At the rear end of a table saw's rip fence, this piece closes the hollow aluminium beam, rests on the rear rail and carries the rocker that grips that rail. Datum: the beam's end face, underside and middle plane. The beam is 36 mm wide and 64 mm high with 2 mm walls, and has 4.5 mm screw holes in its floor, 10 mm before the end and 10 mm either side. An 8 mm push rod comes out 9.2 mm right of the middle and 30 mm up, between two ribs on the beam's right wall, 12.4 mm apart overall. The rocker is 26 mm wide and turns on a 5 mm pin, 16 mm behind the end and 10 mm up. A return spring, 10 mm outside and 8 mm inside, pushes on the rocker 7 mm below the underside. The rail's top lies 16 mm below the underside, from 26 to 2 mm before the end. Clamping pulls the pin rearward with about 1350 N. 15,000 a year.

Ears, plug, foot and end plate in one piece suit a die casting, in A380 aluminium, drawn along the beam and painted.

The plug goes 18 mm into the beam with 0.3 mm of play a side. It is hollow, and open on the right where the beam's ribs and the push rod run. Its floor is 5.5 mm thick, to give two 4.2 mm tapping screws a grip; they carry the pull, 675 N each.

Two ears hold the pin, pressed in, with 26.6 mm between them for the 26 mm rocker. They stand nearly in line with the plug's side walls, so the pull runs into those and not across the 3 mm end plate. Beside the pin's hole each ear has about 37 mm², which 675 N loads to 18 MPa.

A tongue, 14 mm wide, reaches down from the end plate. It carries a 6 mm stud that centres the spring, and an 8 mm wide foot that rests on the rail.

The part in CadQuery (millimetres):

```python
"""Fence block. Shuts the beam's rear end, stands on the rear rail and carries the rocker.

Seen from the saw's front, x counts to the right from the beam's middle plane, y rearward and z up.
The beam's end face is y = 346, its underside z = 338.
"""

import cadquery as cq

TIGHT = 0.03  # how far under size a seat is, for a press fit
RAIL_Z1 = 322
RAIL_WALL = 2
BEAM_W = 36
BEAM_Z0 = 338
BEAM_Z1 = 402
BEAM_B = 346
LEVER_Z = 368
PUSH_X = 9.2
ROCKER_Y = 362
ROCKER_Z = 348
ROCKER_SPRING_Z = 331
BLOCK_SCREW_X = 10
BLOCK_SCREW_Y = 336


def both(points):
    """An outline from its right half."""
    return points + [(-u, v) for u, v in reversed(points)]


def rounded(width, height, r):
    return cq.Sketch().rect(width, height).vertices().fillet(r)


def forward(x, y, z):
    """A workplane that looks to the front: local x is x, local y is z."""
    return cq.Workplane("XZ", origin=(x, y, z))


def rearward(x, y, z):
    """A workplane that looks to the rear: local x is z, local y is x."""
    return cq.Workplane("ZX", origin=(x, y, z))


back = BEAM_B + 3

plate = (
    forward(0, back, 0)
    .polyline(both([(7, RAIL_Z1), (7, BEAM_Z0), (BEAM_W / 2, BEAM_Z0), (BEAM_W / 2, BEAM_Z1)]))
    .close()
    .extrude(back - BEAM_B)
    .edges("|Y")
    .fillet(1)
)

plug_z0, plug_z1 = BEAM_Z0 + RAIL_WALL, BEAM_Z1 - RAIL_WALL - 0.5
plug = (
    forward(0, BEAM_B, (plug_z0 + plug_z1) / 2)
    .placeSketch(rounded(2 * 15.7, plug_z1 - plug_z0, 1))
    .extrude(18, taper=1)
)

room_z0, room_z1 = BEAM_Z0 + 7.5, BEAM_Z1 - 5.5
room = (
    rearward(0, BEAM_B - 18, (room_z0 + room_z1) / 2)
    .placeSketch(rounded(room_z1 - room_z0, 2 * 12.8, 1))
    .extrude(18, taper=1)
)
lever_slot = rearward(BEAM_W / 4, BEAM_B - 18, LEVER_Z).rect(14, BEAM_W / 2).extrude(18, taper=1)

foot = forward(0, BEAM_B, RAIL_Z1 + 2).rect(8, 4).extrude(10, taper=1)
ears = (
    rearward(0, back, ROCKER_Z)
    .pushPoints([(0, -15.3), (0, 15.3)])
    .rect(16, 4)
    .extrude(ROCKER_Y + 7 - back, taper=1)
)
spring_boss = rearward(0, back, ROCKER_SPRING_Z).circle(3).extrude(3, taper=3)
push_hole = rearward(PUSH_X, BEAM_B, LEVER_Z).circle(4.4).extrude(back - BEAM_B, taper=2)

rocker_hole = cq.Workplane("YZ", origin=(-18, ROCKER_Y, ROCKER_Z)).circle((5 - TIGHT) / 2).extrude(37)
screw_holes = (
    cq.Workplane("XY", origin=(0, BLOCK_SCREW_Y, BEAM_Z0 + RAIL_WALL))
    .pushPoints([(-BLOCK_SCREW_X, 0), (BLOCK_SCREW_X, 0)])
    .circle(3.4 / 2)
    .extrude(10)
)

result = (
    plate.union(plug)
    .cut(room)
    .cut(lever_slot)
    .union(foot)
    .union(ears)
    .union(spring_boss)
    .cut(push_hole)
    .cut(rocker_hole)
    .cut(screw_holes)
)
```
